We need a lid for the power bay in the deck of a spraying drone. It must keep out hose water and crop chemicals. Take the middle of its recess, at deck level, as datum.

- Recess: 279 × 40.4 mm, corners 4 mm, 4 mm deep, with a 248 × 32 mm opening in its floor.
- Foam gasket on that floor: 3 mm thick, to be squeezed to 2. It has a 56 × 14 mm window in the middle, a 32 mm wide window from x = 43 to 124 on each side, and a 7.2 mm hole at every screw.
- Battery connector: 56 × 14 mm, rising through the middle to just under deck level, with M3 threads at x = ±35.5. Its flange lies level with the recess's floor, and carries the gasket and these threads: 64 × 22 mm, with 14 mm wide ears out to x = ±42.5.
- Bosses for 3.5 mm tapping screws at (±132, ±12).

The battery's ledge rests at deck level out to x = ±106, so nothing may stand proud there. Volume: 10,000 a year.

The lid has to lie flush and press evenly on soft foam over a long span. At 10,000 a year I mould it in glass-filled nylon, which is stiff and needs no finishing.

The plate is 278 × 40 × 2 mm: 2 mm of plate on 2 mm of squeezed foam fills the 4 mm recess exactly. Six posts, 7 mm across and 2 mm long, pass through the gasket's holes and land on solid ground, so tightening the screws can't crush the foam further.

Between the screws at x = 35.5 and 132 a flat plate would bow and leak. Two ribs on each side, 6 mm deep and 1.4 mm thick, hang into the gasket's windows and stiffen that span.

The connector's window has 0.3 mm play all round. The two M3 screws beside it are countersunk, because the battery's ledge lies over them. The four outer screws are clear of the ledge and keep ordinary heads.

CAD program (build123d, mm):

```python
"""Power hatch. z = 0 is the plate's underside, 2 mm below deck level."""

import math
from build123d import *

ADD = Mode.ADD
CUT = Mode.SUBTRACT
DRAFT = 1
CORE_DRAFT = 0.6
DIE_DRAFT = 2
CLEAR_M3 = 3.4
CLEAR_35 = 3.9
POWER_W = 32
HATCH_L, HATCH_W, HATCH_T, HATCH_RIB, BAY_X = 278, 40, 2, 6, (43, 124)  # the last: where the gasket's side windows start and end
HATCH_SCREWS = [(x, y) for x in (-132, 132) for y in (-12, 12)]
SOCKET_L, SOCKET_W, SOCKET_SCREWS = 56, 14, [(-35.5, 0), (35.5, 0)]  # the battery's
GASKET_T = 2
POST_D = 7


def tan(degrees):
    return math.tan(math.radians(degrees))


def outline(*corners, grow=0):
    """A face through corners (u, v) or (u, v, radius), grown all round."""
    with BuildSketch() as sketch:
        with BuildLine():
            Polyline(*[tuple(c[:2]) for c in corners], close=True)
        make_face()
        for c in corners:
            if len(c) > 2:
                fillet(sketch.vertices().sort_by_distance((*c[:2], 0))[0], c[2])
        if grow:
            offset(amount=grow, kind=Kind.INTERSECTION)
    face = sketch.face()
    return face if face.normal_at().Z > 0 else -face


def both(*half):
    """Corners of one side, and their mirror images."""
    return (*half, *[(-c[0], *c[1:]) for c in half[::-1]])


def box_corners(u0, u1, v0, v1, r=0):
    return [(u, v, r) if r else (u, v) for u, v in ((u0, v0), (u1, v0), (u1, v1), (u0, v1))]


def oblong(u0, u1, v0, v1, r=0):
    return outline(*box_corners(u0, u1, v0, v1, r))


def centred(length, width, r=0):
    return oblong(-length / 2, length / 2, -width / 2, width / 2, r)


def pad(face, z0, z1, taper=0, mode=ADD, plane=Plane.XY):
    """Extrudes a face from z0 to z1; it narrows toward z1."""
    extrude(plane.offset(z0) * face, z1 - z0, taper=taper, mode=mode)


def peg(d, z0, z1, points=((0, 0),), taper=0, mode=ADD, plane=Plane.XY):
    """Round bosses, d across at z0; they narrow toward z1."""
    high = abs(z1 - z0)
    radii = (d / 2, d / 2 - high * tan(taper))
    with Locations(*[plane.location * Pos(u, v, (z0 + z1) / 2) for u, v in points]):
        if taper:
            Cone(*(radii if z1 > z0 else radii[::-1]), high, mode=mode)
        else:
            Cylinder(d / 2, high, mode=mode)


def bore(d, z0, z1, points=((0, 0),), taper=0, plane=Plane.XY):
    peg(d, z0, z1, points, taper, CUT, plane)


def rib(a, b, z0, z1, thick, taper=CORE_DRAFT, mode=ADD):
    """An upright rib from a to b, thick at its root z0."""
    run = Vector(*b) - Vector(*a)
    tip = thick / 2 - abs(z1 - z0) * tan(taper)
    pad(outline(*both((thick / 2, z0), (tip, z1))), 0, run.length, mode=mode, plane=Plane(Vector(*a), x_dir=Vector(0, 0, 1).cross(run), z_dir=run))


with BuildPart() as hatch:
    pad(centred(HATCH_L, HATCH_W, 4), HATCH_T, 0, DIE_DRAFT)
    peg(POST_D, 0, -GASKET_T, HATCH_SCREWS + SOCKET_SCREWS, DRAFT)  # they stop the gasket's squeeze
    for side in (-1, 1):
        for y in (2 - POWER_W / 2, POWER_W / 2 - 2):
            rib((side * (BAY_X[0] + 2), y), (side * (BAY_X[1] - 2), y), 0, -HATCH_RIB, 1.4)
    pad(centred(SOCKET_L + 0.6, SOCKET_W + 0.6, 2), 0, HATCH_T, mode=CUT)
    bore(CLEAR_35 + 0.1, HATCH_T, -GASKET_T, HATCH_SCREWS, CORE_DRAFT)
    bore(CLEAR_M3, HATCH_T, -GASKET_T, SOCKET_SCREWS, CORE_DRAFT)
    bore(6.72, HATCH_T, 0, SOCKET_SCREWS, 45)  # countersunk, under the battery's ledge

result = hatch.part
```
